- Datum: mid-length (x), the housing's front seat (y, backward), underside (z); all in mm.
- The part closes a PC-ABS V0 housing for good once three live conductors are inside.
- Seat: 103.2 wide between end walls that stand 1.3 forward of it. Housing edges to close against: z 3.8, 6.7, 9.6 and 12.5. Each carries a pointed weld ridge, 0.6 wide, that stands 0.4 forward of the seat until it melts.
- Openings in the seat: x ±47.5 to ±51.6, z 4.25–12.05; and z 1.2–3.1 over the full width, at least 3.4 deep. Slots 1.15 wide and 2 deep cut the deck at x ±48.08.
- Breakers sit at z 16.6. Above z 13.3 the housing's ends are open.
- Outermost pins: x ±44, 4 wide, y 0.1–1.6. Surface path from them to the touchable front: 6.3 at least, after 0.4 of play.
- A finger behind a top corner pulls forward with 20 N.
- Tools: no moving side cores. Quantity: 200,000 a year.

Because it must never come off, I weld this part to the housing by ultrasound, and so mould it in the same PC-ABS V0. It is a plate 102.6 mm long and 1.3 mm thick, with a 0.3 mm seam at each end and a lip that reaches the breakers at 16.6 mm.

Three tongues, 3 mm long, locate it for welding: one upright in each end opening, with 0.1 mm above and below, and a long flat one at the bottom. They are 0.75 mm thick, 0.58 of the plate, to limit sink marks on the front.

A bare plate would fail at the open ends: 5.3 mm along its back plus 1.3 mm through its thickness is 6.6 mm, and play leaves 6.2 mm. So a screen 1.8 mm deep beside each end pin lengthens that path to about 7 mm.

Over a lip that reached only 0.9 mm forward of the seat, the path would be about 1 mm, 5.3 mm too short. So the lip reaches 6.5 mm forward, and even a pin pressed against its back is 6.5 mm from its front edge. This makes the busbar 5.2 mm deeper at the front. The lip is 105.5 mm long: from an end pin to its end is 6.75 mm, and play leaves 6.35 mm.

One more path runs above the screen, down the lip's back and round the plate's top corner. With the screens up to 16.5 mm and the lip 1.3 mm thick, it is 2.05 + 3.03 + 1.3 = 6.38 mm after play. The 20 N pull is still to be tested.

The part in OpenSCAD (millimetres):

```openscad
// Cover. Origin: mid-length, front of the plate, underside; y runs backward, and the housing's seat is at y = 1.3.

$fn = 96;

PITCH = 17.6;
PHASES = 3;
SPAN = PHASES * PITCH;  // between the two pins of a phase
DRAFT = 0.5;
WALL = 1.2;
RIB = 1.0;
EDGE_R = 0.3;
PLAY = 0.2;
BAR_PLAY = 0.3;
LEAD_IN = 0.15;
TOP = 16.6;
// the housing's conductor channels lie in three tiers; sizes at their mouths
MID_Z = 8.15;
TIER = 2.9;
SLOT_H = 2;
POST_W = 1.2;  // wall in the housing between the channels and each end opening
PIN_W = 4;
COVER_L = 102.6;
COVER_T = 1.3;
COVER_R = 1.0;
FOOT_R = 0.5;
LIP_H = 0.65;  // above the plate; the lip is twice as thick
LIP_L = 105.5;
LIP_DEPTH = 6.5;  // forward of the seat: creepage from the pins to the front, under the breakers
// they locate the cover for welding
TONGUE_T = 0.75;
TONGUE_L = 3;
SCREEN_L = 1.8;  // a screen beside each end pin lengthens clearance and creepage to the open end
SCREEN_TOP = 16.5;  // just under the lip's top, which meets the breakers
WELL_W = PIN_W + 2 * BAR_PLAY;
CHANNEL_L = SPAN + WELL_W;
SLOT_L = CHANNEL_L + 2 * PITCH;
END_CELL_X = SLOT_L / 2 + POST_W;
END_CELL_H = 2 * TIER + SLOT_H;
TONGUES = [for (side = [-1, 1]) side * (END_CELL_X + PLAY + TONGUE_T / 2)];
EPS = 0.1;  // overlap of the plate and what stands on its back

// Rectangular prism along z, narrowing by the mould's draft
module drafted(size, depth) {
    linear_extrude(depth, scale = [for (s = size) (s - 2 * depth * tan(DRAFT)) / s])
        square(size, center = true);
}

// Drafted prism that stands on the back of the plate, centred at x and z
module on_back(x, z, size, depth) {
    translate([x, COVER_T - EPS, z])
        rotate([-90, 0, 0])
            drafted([for (s = size) s + 2 * EPS * tan(DRAFT)], depth + EPS);
}

// The same with a chamfered end
module tongue(x, z, size) {
    hull() {
        on_back(x, z, size, TONGUE_L - LEAD_IN);
        on_back(x, z, [for (s = size) s - 2 * LEAD_IN], TONGUE_L);
    }
}

// Drafted corner of the plate, with its front edge rounded
module plate_corner(x, z, r) {
    arc_x = r - EDGE_R / cos(DRAFT) - (COVER_T - EDGE_R) * tan(DRAFT);
    steps = 24;
    translate([x, COVER_T, z])
        rotate([90, 0, 0])
            rotate_extrude()
                polygon(concat(
                    [[0, 0], [r, 0]],
                    [for (i = [0:steps])
                        let (a = DRAFT + (90 - DRAFT) * i / steps)
                        [arc_x + EDGE_R * cos(a), COVER_T - EDGE_R + EDGE_R * sin(a)]],
                    [[0, COVER_T]]
                ));
}

union() {
    // Plate, and the lip that meets the breakers
    hull()
        for (side = [-1, 1]) {
            plate_corner(side * (COVER_L / 2 - COVER_R), TOP - LIP_H - COVER_R, COVER_R);
            plate_corner(side * (COVER_L / 2 - FOOT_R), FOOT_R, FOOT_R);
        }
    translate([0, COVER_T, TOP - LIP_H])
        rotate([90, 0, 0])
            drafted([LIP_L, 2 * LIP_H], LIP_DEPTH);

    // Screens
    for (x = TONGUES)
        on_back(x, (MID_Z + SCREEN_TOP) / 2, [TONGUE_T, SCREEN_TOP - MID_Z], SCREEN_L);

    // Tongues into the end cells and the chin
    for (x = TONGUES)
        tongue(x, MID_Z, [TONGUE_T, END_CELL_H - PLAY]);
    tongue(0, WALL + PLAY + TONGUE_T / 2, [COVER_L - RIB, TONGUE_T]);
}
```
